The ends of the robot's leg members are open on the outside, so that a fitter can reach the joint's bolts and cables. Give them a lid. There are four such ends, at knee and hip, so 240 a year.

The end is round, 74 mm in radius, with its outer edge rounded by 2 mm. Its face is flat, with a 114 mm opening in the middle; nothing stands out of it. Three M3 threads lie on a 126 mm circle, evenly spaced, and start 1.5 mm under that face. The lid will bump into tables and door frames. It is painted in the accent colour and comes off for service. The tooling budget won't stretch to a mould for it.

A lid that meets door frames should slide off them, so it is a flat dome, 17 mm high, with a well-rounded edge. At 144 mm across it stays 2 mm inside the member's end and so keeps off the rounded edge there.

Inside it is hollowed to 117 mm diameter and 15 mm height. That spans the 114 mm opening, leaves 2 mm of wall at the crown, and keeps a solid rim 13.5 mm wide. The rim rests on the member and takes the knocks.

The three M3 screws go through that rim. Their heads sit deep in 6.2 mm bores with 3 mm of nylon under them, so nothing catches and ordinary short screws do.

Without a mould, sintered PA12 is the choice. It is tough, takes paint, and the thick rim costs no sink marks as it would in moulding.

CAD program (FreeCAD, mm):

```python
"""Knee cap."""

import math
import FreeCAD as App
import Part
from FreeCAD import Vector

CLEAR = {2: 2.4, 2.5: 2.9, 3: 3.4, 4: 4.5, 5: 5.5, 6: 6.6, 8: 9, 12: 13.5}  # ISO 273, medium
SINK = {2: 4.4, 2.5: 5.2, 3: 6.2, 4: 8, 5: 9.5, 6: 11, 8: 14.5}  # counterbores
KNEE_R = 74
LUG_INSET = 11

d = 2 * KNEE_R - 4
high = 17
circle = 2 * (KNEE_R - LUG_INSET)  # of its three screws
screw = 3
CAP_FOOT = 3  # under the heads of a cap's screws


def rod(d, z0, z1):
    return Part.makeCylinder(d / 2, abs(z1 - z0), Vector(0, 0, min(z0, z1)))


def counterbored(m, z0, seat, z1):
    return rod(SINK[m], z0, seat).fuse(rod(CLEAR[m], seat, z1))


def circle_of(d, count, start=0):
    angles = [math.radians(start + k * 360 / count) for k in range(count)]
    return [Vector(d / 2 * math.cos(a), d / 2 * math.sin(a), 0) for a in angles]


def dome(d, high):
    """Half the section of a flat dome with a round edge."""
    r = d / 2
    drop = high - 0.62 * high
    crown = (r**2 + drop**2) / (2 * drop)  # radius of the top
    edge = 0.55 * high  # radius of the round edge
    crown_z = high - crown
    edge_x = r - edge
    edge_z = crown_z + math.sqrt((crown - edge) ** 2 - edge_x**2)
    meet = math.atan2(edge_z - crown_z, edge_x)  # where the two arcs are tangent

    def on_arc(x, z, radius, angle):
        return Vector(x + radius * math.cos(angle), 0, z + radius * math.sin(angle))

    top = Vector(0, 0, high)
    joint = on_arc(edge_x, edge_z, edge, meet)
    side = Vector(r, 0, edge_z)
    crown_arc = Part.Arc(top, on_arc(0, crown_z, crown, (math.pi / 2 + meet) / 2), joint)
    edge_arc = Part.Arc(joint, on_arc(edge_x, edge_z, edge, meet / 2), side)
    return Part.Face(Part.Wire([
        crown_arc.toShape(),
        edge_arc.toShape(),
        Part.LineSegment(side, Vector(r, 0, 0)).toShape(),
        Part.LineSegment(Vector(r, 0, 0), Vector(0, 0, 0)).toShape(),
        Part.LineSegment(Vector(0, 0, 0), top).toShape(),
    ]))


part = dome(d, high).revolve(Vector(0, 0, 0), Vector(0, 0, 1), 360)
part = part.cut(dome(circle - 9, high - 2).revolve(Vector(0, 0, 0), Vector(0, 0, 1), 360))
for place in circle_of(circle, 3, 90):
    part = part.cut(counterbored(screw, high, CAP_FOOT, 0).translated(place))

result = part
Part.show(result)
```
